An encoder rides on the end of a motor shaft on its own small bearings. Design the part that stops its body from turning, yet lets it follow the shaft: about 0.05 mm sideways and 0.12 mm lengthwise.

Datum: shaft axis, at the top of two fixed posts with M3 threads at (0, ±35) mm. The encoder body sits on the other side of the part, on a boss 39 mm across and 1 mm high, with M3 threads at (±15, 0). Beyond the boss the body is 54 mm across. Two lamp wires leave it at (0, 16) and return through a hole at (0, 23). A cover leaves a room 82 mm across.

One encoder count is 6 microradians; bearing drag is about 0.01 Nm. Up to 105 °C, 12,000 a year.

Thin blades bend easily across their length and hardly stretch along it. So I use one flat frame with two pairs of blades at right angles: the pair at the posts gives along y, the pair at the encoder along x. Hard 301 strip, 0.4 mm thick, is stamped to the whole shape.

Each blade is 1 mm wide, with a screw tab in its middle and 11.4 mm free on either side. One pair's stiffness is 4 x 12 x 193,000 x 0.0333/11.4³ = about 208 N/mm, so 0.05 mm of runout loads the small bearings with 10.4 N. Lengthwise it is softer still.

Against turning I estimate 2500 Nm/rad. Drag of 0.01 Nm then turns the body by 4 microradians, less than one count; this is to be tested.

The slits are 1.6 mm wide. A notch in the window clears the lamp's wires.

The model, in CadQuery:

```python
"""Spring mount. A frame between two pairs of blades: those at the posts give along y, those at the encoder along x.
It follows the shaft sideways at about 208 N/mm, is softer still along it, and resists turning with 2500 Nm/rad."""

import math
import cadquery as cq

POST_R = 35
MOUNT_T = 0.4
MOUNT_D, MOUNT_W, MOUNT_L, MOUNT_BORE, MOUNT_TAB, MOUNT_SCREW_R = 80, 68, 66, 40, 8, 15
BLADE_W, BLADE_SPAN, BLADE_SLIT = 1, 30, 1.6
LAMP_R = 16
LAMP_WAY_R = 23
LAMP_WAY = 3


def polar(r, angle):
    return (r * math.cos(math.radians(angle)), r * math.sin(math.radians(angle)))


def spots(r, count, start=0):
    """Evenly spaced points on a circle."""
    return [polar(r, start + 360 * k / count) for k in range(count)]


POSTS = spots(POST_R, 2, 90)
MOUNT_SCREWS = spots(MOUNT_SCREW_R, 2)

inner, outer = MOUNT_BORE / 2, MOUNT_L / 2 - BLADE_W
plate = cq.Workplane("XY").rect(MOUNT_W, MOUNT_L).extrude(MOUNT_T)

# The window, with a notch for the lamp's wires
half_span = BLADE_SPAN / 2
arc_x = math.sqrt(inner**2 - half_span**2)
window = (
    cq.Workplane("XY")
    .moveTo(-arc_x, half_span)
    .threePointArc((0, inner), (arc_x, half_span))
    .lineTo(inner, half_span)
    .lineTo(inner, -half_span)
    .lineTo(arc_x, -half_span)
    .threePointArc((0, -inner), (-arc_x, -half_span))
    .lineTo(-inner, -half_span)
    .lineTo(-inner, half_span)
    .close()
    .extrude(MOUNT_T)
)
notch = (
    cq.Workplane("XY")
    .center(0, (LAMP_R + LAMP_WAY_R) / 2)
    .slot2D(LAMP_WAY_R - LAMP_R + LAMP_WAY + 2, LAMP_WAY + 2, 90)
    .extrude(MOUNT_T)
)

# Tabs for the screws
post_tabs = (
    cq.Workplane("XY")
    .pushPoints(POSTS)
    .rect(MOUNT_TAB, MOUNT_TAB)
    .extrude(MOUNT_T)
    .edges("|Z")
    .fillet(2)
)
screw_tabs = (
    cq.Workplane("XY")
    .pushPoints(spots(MOUNT_SCREW_R + MOUNT_TAB / 2, 2))
    .rect(2 * MOUNT_TAB, MOUNT_TAB)
    .extrude(MOUNT_T)
    .edges("|Z")
    .fillet(2)
)

# Slits that free the blades
post_slits = (
    cq.Workplane("XY")
    .pushPoints(spots(outer - BLADE_SLIT / 2, 2, 90))
    .slot2D(BLADE_SPAN + BLADE_SLIT / 2, BLADE_SLIT)
    .extrude(MOUNT_T)
)
screw_slits = (
    cq.Workplane("XY")
    .pushPoints(spots(inner + BLADE_W + BLADE_SLIT / 2, 2))
    .slot2D(BLADE_SPAN + BLADE_SLIT / 2, BLADE_SLIT, 90)
    .extrude(MOUNT_T)
)

screw_holes = cq.Workplane("XY").pushPoints(POSTS + MOUNT_SCREWS).circle(1.7).extrude(MOUNT_T)

mount = (
    cq.Workplane("XY")
    .circle(MOUNT_D / 2)
    .extrude(MOUNT_T)
    .intersect(plate)
    .cut(window)
    .cut(notch)
    .union(post_tabs)
    .union(screw_tabs)
    .cut(post_slits)
    .cut(screw_slits)
    .edges("|Z")
    .filter(
        lambda e: abs(abs(e.Center().x) - inner) < 1e-4
        or (abs(abs(e.Center().y) - MOUNT_L / 2) < 1e-4 and abs(e.Center().x) < MOUNT_TAB)
    )
    .fillet(0.8)
    .cut(screw_holes)
)

result = mount
```
